- Fixed ring of a robot joint's 25:1 cycloidal gear. It passes 12 N m peak to the robot's link; 1,000 a year, and every gram counts.
- Datum z = 0: the motor barrel's front face, 45 mm across, bore 37 mm and 8.25 deep. Four M2 screws on a 41.5 circle (75° + 90°) reach 5.5 into this part. An O-ring, cord 1, seals the bore.
- Ball bearing, outside 32: z -4 to 0.
- 26 hardened rollers, 2 × 7.8, on a 33 circle from 15°: z 0 to 8. They must stay in place unaided.
- Discs with 31.6 tips orbit inside them by 0.45.
- Crossed roller bearing, outside 36: z 8 to 13, clamped by a lock ring M37 × 0.5, 1.6 thick.
- Front ring: seats at z 16.5, spigot 37.24 × 1.7, removable for seal changes. Twelve M2 link screws pass through it on a 42 circle (15° + 30°).
- Grease inside; outside limit 52 mm.

Hardened rollers bear straight on this part, so it is pre-hardened 42CrMo4, turned from bar and nickel plated on the outside. The bores and the spigot are masked: 0.005 of nickel would narrow a roller groove by 0.010, all the room that even the smallest rollers have, and widen the spigot by as much, all its play in the barrel. Grease, smeared on the spigot too, guards the bare steel. The roller grooves and both bearing seats are cut in one set-up, which keeps them on one axis.

The lands between the grooves are bored to 32.6, 0.2 inside the rollers' centres, so each groove wraps past its roller's middle and holds it. The orbiting tips reach 15.8 + 0.45 = 16.25 and clear the lands by 0.05.

A 0.8 lip stops the ball bearing. The 35.4 O-ring groove leaves 0.8 for a cord of 1, a 20% squeeze.

Twelve pockets, 11.5 × 7.5 × 3.3, take out about 25 g, and each rib between them holds one link thread. The price is a wall of only 0.7 between pocket floor and lock thread. Two slots 0.4 deep in the front face let the front ring be levered off.

CAD program (FreeCAD, mm):

```python
"""Gear housing."""

import math
import FreeCAD as App
import Part
from FreeCAD import Vector

BODY_D = 45
HOUSING_AT = 47.5
RING_AT = 64
EDGE = 0.2                                   # broken edges and seams
LEAD = 0.3                                   # lead-in of seats and spigots
REGISTER = 0.01                              # play of the spigot in the motor barrel
GRIP = 0.01                                  # interference of the ball bearing's seat, as nothing clamps that bearing
MOUNT_N, MOUNT_PCD, MOUNT_ANGLE = 12, 42, 15
POCKET_L, POCKET_W, POCKET_DEPTH = 11.5, 7.5, 3.3
POCKET_AT = 56.5
POCKET_CORNER, POCKET_FLOOR_R, POCKET_BEVEL = 2, 1, 0.7
RING_SEAT_D, RING_SPIGOT_L = 37.2, 1.7       # the front ring's seat in the gear housing
PRY_ANGLES, PRY_R, PRY_W, PRY_DEPTH = (30, 210), 20.5, 4, 0.4    # slots for levering the front ring off
OUTPUT_ANGLE = 15                            # where the first roller stands
M2 = 2
M2_PITCH = 0.4
FINE_PITCH = 0.5                             # of the lock ring
M2_THREAD_L = 4.6
RUN_OUT = 2                                  # pitches drilled past a blind thread
DRILL_POINT = 140
REAM_SHORT = 0.6
MAIN_BEARING = (25, 36, 5, 30, 31)           # crossed roller
CARRIER_BEARING = (25, 32, 4, 27.2, 30.2)    # 6705-2RS
RATIO = 25                                   # lobes on a disc; the ring has one pin more
GROOVE_D, RING_PIN_L, RING_PCD = 2, 7.8, 33  # for DIN 5402 needle rollers, which are sorted from 0 to 0.010 under size
GROOVE_DRILL = 1.9
LAND_D = 32.6
GEARS_AT = 47.8                              # where the gears' space begins; every ..._AT is measured from the joint's rear face
DISC_T, SPACER_T, END_PLAY = 3, 0.5, 0.1
SHOULDER_T = 1
LOCK_D = 37
LOCK_TRAVEL, LOCK_RUN_OUT = 0.4, 0.8         # its thread goes on past the bearing's face
SPIGOT_D, LIP_T = 37, 0.8                    # the gear housing's spigot in the barrel
ORING_GROOVE_D, ORING_GROOVE_W, ORING_GROOVE_Z = 35.4, 1.4, 1.5
TIE_N = 4
TIE_PCD = 41.5
TIE_ANGLE = 75
TIE_THREAD_L = 6
RING_PIN_N = RATIO + 1
DISC_PACK = 2 * DISC_T + SPACER_T
REAR_DISC_AT = GEARS_AT + END_PLAY
FLANGE_AT = REAR_DISC_AT + DISC_PACK + END_PLAY
MAIN_AT = FLANGE_AT + SHOULDER_T
NUT_AT = MAIN_AT + MAIN_BEARING[2]
GROOVE_AT = MAIN_AT - RING_PIN_L - 2 * END_PLAY
CARRIER_BEARING_AT = GROOVE_AT - CARRIER_BEARING[2]
SPIGOT_AT = CARRIER_BEARING_AT - LIP_T

ORIGIN, X_AXIS, Y_AXIS, Z_AXIS = Vector(0, 0, 0), Vector(1, 0, 0), Vector(0, 1, 0), Vector(0, 0, 1)


def polar(r, angle):
    return r * math.cos(math.radians(angle)), r * math.sin(math.radians(angle))


def circle_of(pcd, count, first=0):
    return [polar(pcd / 2, first + 360 * k / count) for k in range(count)]


def worked_out(outline):
    """The outline, given as (diameter, z, cut), as points in the XZ plane with its corners cut."""
    points = [Vector(p[0] / 2, 0, p[1]) for p in outline]
    path = []
    for k, (here, given) in enumerate(zip(points, outline)):
        if len(given) == 2:
            path.append(here)
            continue
        back, on = (points[k - 1] - here).normalize(), (points[(k + 1) % len(points)] - here).normalize()
        path += [here + back * given[2], here + on * given[2]]
    return path


def revolved(outline):
    """The solid of a half section that is revolved about Z."""
    path = worked_out(outline)
    return Part.Face(Part.makePolygon(path + path[:1])).revolve(ORIGIN, Z_AXIS, 360)


def point_of(d, angle=DRILL_POINT):
    return d / 2 / math.tan(math.radians(angle / 2))


def blind_hole(d, depth, core, past):
    """A tapped or reamed hole, with the drilled hole running on past it."""
    return revolved([(0, 0), (0, -depth - past - point_of(core)), (core, -depth - past), (core, -depth), (d, -depth), (d, 0)])


def tapped(d, pitch, depth):
    return blind_hole(d, depth, d - pitch, RUN_OUT * pitch)


TIES = circle_of(TIE_PCD, TIE_N, TIE_ANGLE)
MOUNTS = circle_of(MOUNT_PCD, MOUNT_N, MOUNT_ANGLE)
HOUSING_L = RING_AT - HOUSING_AT  # z = 0 is the face that the barrel seats on
SPIGOT_Z, CARRIER_Z, GROOVE_Z, MAIN_Z = (s - HOUSING_AT for s in (SPIGOT_AT, CARRIER_BEARING_AT, GROOVE_AT, MAIN_AT))
ORING_Z = SPIGOT_Z + ORING_GROOVE_Z
RING_SEAT_Z, LOCK_THREAD_Z = HOUSING_L - RING_SPIGOT_L - END_PLAY, NUT_AT - LOCK_TRAVEL - HOUSING_AT
LOCK_CORE, LOCK_CORE_Z = LOCK_D - FINE_PITCH, LOCK_THREAD_Z - LOCK_RUN_OUT
HOUSING_SPIGOT_D, CARRIER_SEAT_D = SPIGOT_D - REGISTER, CARRIER_BEARING[1] - GRIP
HOUSING_OUTLINE = [(CARRIER_BEARING[4], SPIGOT_Z), (HOUSING_SPIGOT_D, SPIGOT_Z, LEAD),
                   (HOUSING_SPIGOT_D, ORING_Z), (ORING_GROOVE_D, ORING_Z), (ORING_GROOVE_D, ORING_Z + ORING_GROOVE_W), (HOUSING_SPIGOT_D, ORING_Z + ORING_GROOVE_W),
                   (HOUSING_SPIGOT_D, 0), (BODY_D, 0, EDGE), (BODY_D, HOUSING_L),
                   (RING_SEAT_D, HOUSING_L, EDGE), (RING_SEAT_D, RING_SEAT_Z), (LOCK_D, RING_SEAT_Z), (LOCK_D, LOCK_THREAD_Z), (LOCK_CORE, LOCK_THREAD_Z), (LOCK_CORE, LOCK_CORE_Z),
                   (MAIN_BEARING[1], LOCK_CORE_Z - FINE_PITCH / 2), (MAIN_BEARING[1], MAIN_Z), (LAND_D, MAIN_Z), (LAND_D, GROOVE_Z),
                   (CARRIER_SEAT_D, GROOVE_Z - LEAD), (CARRIER_SEAT_D, CARRIER_Z), (CARRIER_BEARING[4], CARRIER_Z)]
RING_PINS = circle_of(RING_PCD, RING_PIN_N, OUTPUT_ANGLE)


def rounded_rectangle(length, width, r, z):
    """The wire of a rectangle with rounded corners, centred on Z."""
    x, y = length / 2 - r, width / 2 - r
    arcs = [Part.makeCircle(r, Vector(cx, cy, z), Z_AXIS, 90 * k, 90 * k + 90)
            for k, (cx, cy) in enumerate([(x, y), (-x, y), (-x, -y), (x, -y)])]
    edges = []
    for arc, following in zip(arcs, arcs[1:] + arcs[:1]):
        start = arc.valueAt(arc.LastParameter)
        end = following.valueAt(following.FirstParameter)
        edges += [arc, Part.LineSegment(start, end).toShape()]
    return Part.Wire(edges)


def pocket_cutter():
    """One pocket, going down from z = 0, with its rounded floor and bevelled rim."""
    pocket = Part.Face(rounded_rectangle(POCKET_L, POCKET_W, POCKET_CORNER, 0)).extrude(Vector(0, 0, -POCKET_DEPTH))
    floor = [e for e in pocket.Edges if e.CenterOfMass.z < -POCKET_DEPTH + 0.01]
    pocket = pocket.makeFillet(POCKET_FLOOR_R, floor)
    grown = 2 * POCKET_BEVEL
    rim = Part.makeLoft([rounded_rectangle(POCKET_L, POCKET_W, POCKET_CORNER, -POCKET_BEVEL),
                         rounded_rectangle(POCKET_L + 2 * grown, POCKET_W + 2 * grown, POCKET_CORNER + grown, POCKET_BEVEL)],
                        True, True)
    return pocket.fuse(rim).removeSplitter()


pocket, thread, tie_thread = pocket_cutter(), tapped(M2, M2_PITCH, M2_THREAD_L), tapped(M2, M2_PITCH, TIE_THREAD_L)
housing = revolved(HOUSING_OUTLINE)

# grooves of the ring pins
housing = housing.cut([Part.makeCylinder(GROOVE_D / 2, MAIN_Z - GROOVE_Z, Vector(x, y, GROOVE_Z)) for x, y in RING_PINS])
# the drill runs on past the reamer
housing = housing.cut([Part.makeCylinder(GROOVE_DRILL / 2, REAM_SHORT, Vector(x, y, GROOVE_Z - REAM_SHORT)) for x, y in RING_PINS])

pocket = pocket.rotated(ORIGIN, Y_AXIS, 90).translated(Vector(BODY_D / 2, 0, POCKET_AT - HOUSING_AT))
housing = housing.cut([pocket.rotated(ORIGIN, Z_AXIS, 360 * k / MOUNT_N) for k in range(MOUNT_N)])

pry_slot = Part.makeCylinder(PRY_W / 2, PRY_DEPTH, Vector(PRY_R + PRY_W / 2, 0, HOUSING_L - PRY_DEPTH))
housing = housing.cut([pry_slot.rotated(ORIGIN, Z_AXIS, angle) for angle in PRY_ANGLES])

housing = housing.cut([thread.translated(Vector(x, y, HOUSING_L)) for x, y in MOUNTS])
tie_thread = tie_thread.rotated(ORIGIN, X_AXIS, 180)  # goes in from the rear
housing = housing.cut([tie_thread.translated(Vector(x, y, 0)) for x, y in TIES])

result = housing.removeSplitter()
Part.show(result)
```
